Between the two track frames of a pool cleaner, whose inner faces stand 282 mm apart, a fixed cover has to close the rear below the hull and hide the 10 mm axle that runs from side to side. Taking the axle as datum: each frame offers a spigot of 15.6 mm round it and a 5 mm peg 26 mm ahead, both 7 mm long, and ends in a 39.6 mm radius; the chassis' rear wall stands 30.6 mm ahead on the middle line, leans rearward by 8 degrees as it rises and bows rearward at 700 mm radius; corners of about 31 mm radius lead it into flanks 136 mm off the middle, and from 32 mm above the axle it carries upright ribs, 0.4 mm proud at their foot and 1.1 mm at their top, 104 mm above the axle; the floor is 45.8 mm below. The tracks meet obstacles first, so it carries only its own weight and knocks, but it must fill and empty freely under water, and 20,000 are needed a year.

Nothing but knocks loads this piece, so a hollow ABS moulding with 2.8 mm walls, thinning to 2.3 mm where the back flares most steeply and at the front of the end walls, is enough. It is 281.6 mm long, 0.2 mm short of each frame, and hangs on the spigots and pegs in holes 0.3 mm larger than they are. It needs no screws.

The middle has a round back of 30 mm radius. From 92 mm off the middle it flares into a cone of 38.6 mm round the axle, to meet the ends of the frames; at least 6 mm remain to the floor.

The side toward the chassis is open, with top and bottom spreading that way, so one core forms the inside. A slide at each end forms the outer face and its two holes. The front edge follows the chassis' wall, and the gap widens to about 0.7 mm at the top, to clear the wall's ribs. At both ends the edge stops 48 mm ahead of the axle, while the chassis' corner curves away: air and water pass through the openings left there, about 6 mm wide at the top and 11 mm at the axle's height. Shallow flutes run round the back.

CAD program (CadQuery, mm):

```python
"""Rear cross member. Open toward the chassis; the air leaves it at the top of both cones.

x: to the robot's left from the middle, y: rearward from the front axle, z: up from the pool's floor.
The rear axle, the brief's datum, lies at y = REAR_Y (344) and z = REAR_Z (45.8).
"""

import math
import cadquery as cq

FINE = 0.6
SIDES = (1, -1)  # left, right


def polar(r, angle, x=0, y=0):
    return x + r * math.cos(math.radians(angle)), y + r * math.sin(math.radians(angle))


BAND = 3.5
TRACK_PITCH = 8
TREAD_H = 2
REAR_GROOVES = 33
REAR_R = REAR_GROOVES * TRACK_PITCH / math.tau  # to the middle of the band
REAR_Z = REAR_R + BAND / 2 + TREAD_H
REAR_Y = 344
RUN = 0.2
BEAM_Y, BEAM_R, BEAM_WALL, BEAM_FRONT, BEAM_SLOPES = 331, 30, 2.8, 296, (6, 1)  # centre and radius of its back; top and bottom open toward the chassis
BEAM_FLUTES, BEAM_FLUTE = 23, (5, 0.3)  # width and depth
CONE_R, CONE = 38.6, [(92, 0), (98, 0.03), (104, 0.15), (113, 0.43), (122, 0.72), (131, 1)]  # x, and how far the section has grown into the circle round the rear axle
BEAM_SPIGOT, BEAM_PEG, BEAM_PEG_Y, BEAM_PLAY = (15.6, 7), 5, 318, 0.3  # each frame holds it by a spigot round the axle and a peg
FRAME_X = 141
NOSE_BOW, TAIL_BOW, SIDE_BOW, WAIST = 700, 700, 4000, 150
FLOOR_Z, RIM_Z = 14, 151
TUB = [(FLOOR_Z, -62, 309, 137.5, 48, 30), (RIM_Z, -66, 328, 140, 49, 33)]
FLUTE_PITCH = 8


def lean(height, angle):
    return abs(height) * math.tan(math.radians(angle))


def plan(z, front, rear, half, front_corner, rear_corner, less=0):
    """An outline seen from above: four bows and four corners, set in by less."""
    sketch = (
        cq.Sketch()
        .push([(0, front + NOSE_BOW)])
        .circle(NOSE_BOW - less)
        .push([(0, rear - TAIL_BOW)])
        .circle(TAIL_BOW - less, mode="i")
    )
    for side in SIDES:
        middle = cq.Location((side * (half - SIDE_BOW), WAIST, 0), (0, 0, 1), 90)
        sketch = sketch.push([middle]).circle(SIDE_BOW - less, mode="i")
    sketch = sketch.reset().vertices("<Y").fillet(front_corner - less)
    sketch = sketch.reset().vertices(">Y").fillet(rear_corner - less)
    return sketch.reset().moved(cq.Location((0, 0, z)))


def row_at(rows, z):
    share = (z - rows[0][0]) / (rows[1][0] - rows[0][0])
    return [a + share * (b - a) for a, b in zip(*rows)]


BEAM_END, BEAM_HOLES = FRAME_X - RUN, [(REAR_Y, BEAM_SPIGOT[0]), (BEAM_PEG_Y, BEAM_PEG)]


def beam_edge(x, grown=0, less=0):
    """The cross member's outline at x: top, round back and bottom."""
    y, r, (top, bottom) = BEAM_Y + grown * (REAR_Y - BEAM_Y), BEAM_R + grown * (CONE_R - BEAM_R) - less, BEAM_SLOPES
    arc = [polar(r, angle, y, REAR_Z) for angle in (90 - top, 0, bottom - 90)]
    ends = [(BEAM_FRONT - 5, z + way * lean(at - BEAM_FRONT + 5, slope)) for (at, z), way, slope in ((arc[0], 1, top), (arc[2], -1, bottom))]
    return (
        cq.Workplane("YZ", origin=(x, 0, 0))
        .moveTo(*ends[0])
        .lineTo(*arc[0])
        .threePointArc(arc[1], arc[2])
        .lineTo(*ends[1])
    )


def beam_form(less=0):
    """The cross member's outer body, or set in by less."""
    (start, _), (end, _) = CONE[0], CONE[-1]
    cone = cq.Workplane(obj=cq.Solid.makeLoft([beam_edge(x, grown, less).close().val() for x, grown in CONE]))
    side = cone.union(beam_edge(end, 1, less).close().extrude(BEAM_END - end))
    middle = beam_edge(-start, 0, less).close().extrude(2 * start)
    return middle.union(side).union(side.mirror("YZ"))


def beam_room():
    block = (
        cq.Workplane("ZX", origin=(0, BEAM_FRONT - 10, REAR_Z))
        .rect(120, 2 * (BEAM_END - 2.2))
        .extrude(400 - (BEAM_FRONT - 10), taper=FINE)
    )
    return beam_form(BEAM_WALL).intersect(block)


def beam_seat():
    """The chassis' rear wall: the cross member lies on it below, and clears the wall's upright ribs above."""
    outlines = [plan(*row_at(TUB, z), -gap) for z, gap in ((-15, -0.15), (110, 0.85))]
    return cq.Workplane("XY").placeSketch(*outlines).loft(ruled=True)


wide, deep = BEAM_FLUTE
r, path = wide ** 2 / (8 * deep) + deep / 2, beam_edge(0).wire()
flute = (
    cq.Workplane(cq.Plane(path.val().startPoint(), (1, 0, 0), path.val().tangentAt(0)))
    .center(0, deep - r)
    .circle(r)
    .sweep(path)
)
flutes = cq.Workplane("XY").rarray(FLUTE_PITCH, 1, BEAM_FLUTES, 1).eachpoint(flute.val())

beam = beam_form().cut(flutes).cut(beam_room())
beam = beam.cut(cq.Workplane("XZ", origin=(0, BEAM_FRONT, 0)).rect(400, 400).extrude(50))
beam = beam.cut(beam_seat())
for y, d in BEAM_HOLES:
    beam = beam.cut(cq.Workplane("YZ", origin=(0, y, REAR_Z)).circle((d + BEAM_PLAY) / 2).extrude(FRAME_X, both=True))

result = beam
```
